The left skirt of a robotic mower keeps feet and stones apart from the blade. Coordinates start at the blade axis: x to the right as seen from the front (so this part lies at negative x), y to the rear, heights from the ground.

- The blade sweeps 360 mm, at heights of 25 to 67 mm.
- The skirt hangs from a guard whose underside is at 133 mm, with pilot holes at (−217, −112) and (−197, 83).
- The front cover above has M4 inserts at (−241, −22) and (−251, 67), which also end at 133 mm.
- A castor swivels about (−163, −245) and sweeps a radius of 93 mm, up to 107 mm high.
- The drive wheel's tyre begins at y = 115.
- It may not stand out beyond the wheel, at x = −274.
- At least 40 mm must stay free above the ground, for bumps.
- It gets knocked by kerbs and stands in the sun. 2,500 a year.

The skirt is a 3 mm ASA wall that hangs from a top ledge at 133 mm and ends 45 mm above the ground. It is injection moulded. The wall leans 5 mm over its height, which also releases it from the mould. Its outer face reaches x = −271, just inside the wheel.

Towards the blade the piece is open, and at the blade's height the wall and its ribs stay more than 60 mm outside the blade's circle. The lower front corner is cut away for more room round the castor, which would otherwise swivel past it with only 13 mm to spare. Part of the rear wall ahead of the wheel is open too.

Three of the four screws pass through posts 10 mm thick that reach down to 95 mm. Ribs tie the two outer posts to the wall, so a knock on the wall goes into the screws and not only into the ledge. More ribs, 1.5 mm thick at their lower edges and up to 3.2 mm at the ledge, stiffen the wall; near the top they can leave sink marks on its outer face. The fourth screw simply holds the ledge.

The model, in CadQuery:

```python
"""Left skirt."""

import math
import cadquery as cq

WALL = 3  # main wall of the mouldings
DRAFT = math.tan(math.radians(1))
INSIDE_R = WALL / 2
SIDES = (-1, 1)
CLEAR4 = 4.8
FRONT_VIEW = "XZ"  # sketch x, z; its normal points ahead


def bends(corners, inset=0):
    """Start, middle and end of each corner's arc, with the outline moved in by inset."""
    points = [cq.Vector(c[0], c[1]) for c in corners]
    hand = math.copysign(1, sum(a.cross(b).z for a, b in zip(points, points[1:] + points[:1])))
    arcs = []
    for k, corner in enumerate(corners):
        a = (points[k] - points[k - 1]).normalized()
        b = (points[(k + 1) % len(points)] - points[k]).normalized()
        turn = math.atan2(a.cross(b).z, a.dot(b))
        tip = points[k] + cq.Vector(-a.y - b.y, a.x + b.x) * (hand * inset / (1 + math.cos(turn)))
        if len(corner) < 3 or not corner[2]:
            arcs.append((tip, None, tip))
            continue
        r = max(corner[2] - math.copysign(1, turn * hand) * inset, 0.5)
        leg = r * math.tan(abs(turn) / 2)
        arcs.append((tip - a * leg, tip + (b - a).normalized() * (r / math.cos(turn / 2) - r), tip + b * leg))
    return arcs


def outline(corners, inset=0, plane="XY", offset=0):
    """A closed sketch through corners (x, y) or (x, y, radius)."""
    arcs = bends(corners, inset)
    sketch = cq.Workplane(plane).workplane(offset=offset).moveTo(arcs[0][0].x, arcs[0][0].y)
    for k, (start, middle, end) in enumerate(arcs):
        if k > 0:
            sketch = sketch.lineTo(start.x, start.y)
        if middle is not None:
            sketch = sketch.threePointArc((middle.x, middle.y), (end.x, end.y))
    return sketch.close()


def tiers(corners, levels):
    """A drafted solid: one outline at several (height, inset)."""
    return cq.Solid.makeLoft([outline(corners, inset, offset=z).val() for z, inset in levels], True)


def prism(corners, z0, z1, plane="XY"):
    return outline(corners, 0, plane, z0).extrude(z1 - z0)


def boss(point, d, root, tip, draft=DRAFT):
    """A drafted post along z, of diameter d at its tip."""
    return (
        cq.Workplane("XZ", origin=(point[0], point[1], 0))
        .polyline([(0, root), (d / 2 + abs(tip - root) * draft, root), (d / 2, tip), (0, tip)])
        .close()
        .revolve(360, (0, 0, 0), (0, 1, 0))
    )


def rib(a, b, root, tip, t=1.8):
    """A rib from point a to point b, t thick at its tip."""
    a, b = cq.Vector(*a), cq.Vector(*b)
    along = (b - a).normalized()
    across = cq.Vector(-along.y, along.x) * (t / 2)
    corners = [(p.x, p.y) for p in (a - across, b - across, b + across, a + across)]
    return tiers(corners, [(root, -0.6 * DRAFT * abs(tip - root)), (tip, 0)])


DECK_Z = 133
DECK_SCREWS = [(217, -112), (197, 83)]
SKIRT = [(150, 103), (271, 103, 9), (246, -114, 50), (200, -168), (150, -168)]
SKIRT_Z, SKIRT_LEAN, SKIRT_BOSS_Z = 45, 5, 95
COVER_SCREWS = [(241, -22), (251, 67)]


def skirt_wall_x(y):
    (x1, y1, _), (x0, y0, _) = SKIRT[1:3]
    return x0 + (x1 - x0) * (y - y0) / (y1 - y0)


def skirt_ribs(ledge):
    ribs = [rib((212, -96), (212, 68), ledge, ledge - 7, 2)]
    for x, y in COVER_SCREWS:
        wall = skirt_wall_x(y)
        ribs += [
            rib((212, y), (wall - 6, y), ledge, ledge - 5),
            rib((x, y), (wall - 4.5, y), ledge, SKIRT_BOSS_Z + 2, 1.6),
        ]
        ribs += [rib((wall - 10, y + 11 * s), (wall, y + 11 * s), ledge, SKIRT_Z + 4, 1.5) for s in SIDES]
    ribs += [rib((skirt_wall_x(y) - 11, y), (skirt_wall_x(y), y), ledge, 62, 1.5) for y in (-92, -78, -64)]
    ribs += [rib((x, 92), (x, 103), ledge, z, 1.5) for x, z in ((228, 90), (250, 60))]
    limit = tiers(SKIRT, [(SKIRT_Z, 1.5), (DECK_Z, SKIRT_LEAN + 1.5)])
    return cq.Workplane().newObject([r.intersect(limit) for r in ribs])


def make_right_skirt():
    ledge = DECK_Z - WALL
    inside = [(x, y, *(max(v, 10) for v in r)) for x, y, *r in SKIRT]
    cavity = (
        cq.Workplane(obj=tiers(inside, [(SKIRT_Z, WALL), (ledge, SKIRT_LEAN + WALL - 0.2)]))
        .faces(">Z")
        .edges()
        .fillet(INSIDE_R)
    )
    blade = [(100, -200), (209, -200), (209, 71, 6), (172, 71), (172, 120), (100, 120)]
    wheel = [(165, 130), (181, 122, 14), (190, 86, 3), (235, 86, 8), (241, SKIRT_Z - 1), (165, SKIRT_Z - 1)]
    castor = [(-170, 129), (-153, 66, 25), (-110, SKIRT_Z - 1), (-170, SKIRT_Z - 1)]

    skirt = (
        cq.Workplane(obj=tiers(SKIRT, [(SKIRT_Z, 0), (DECK_Z, SKIRT_LEAN)]))
        .cut(cavity)
        .cut(tiers(blade, [(SKIRT_Z - 1, -4.8), (DECK_Z, 0)]))  # open to the blade
        .cut(prism(wheel, -110, -90, FRONT_VIEW))  # clears the wheel
        .cut(prism(castor, 190, 260, "YZ"))  # clears the castor
        .union(skirt_ribs(ledge))
    )

    posts = (*COVER_SCREWS, DECK_SCREWS[1])
    for p in posts:
        skirt = skirt.union(boss(p, 10, ledge, SKIRT_BOSS_Z))
    for p in posts:
        skirt = skirt.cut(boss(p, CLEAR4, DECK_Z, SKIRT_BOSS_Z, 0.6 * DRAFT))
    return skirt.cut(
        cq.Workplane("XY", origin=(0, 0, ledge)).pushPoints(DECK_SCREWS[:1]).circle(CLEAR4 / 2).extrude(WALL)
    )


result = make_right_skirt().mirror("YZ")
```
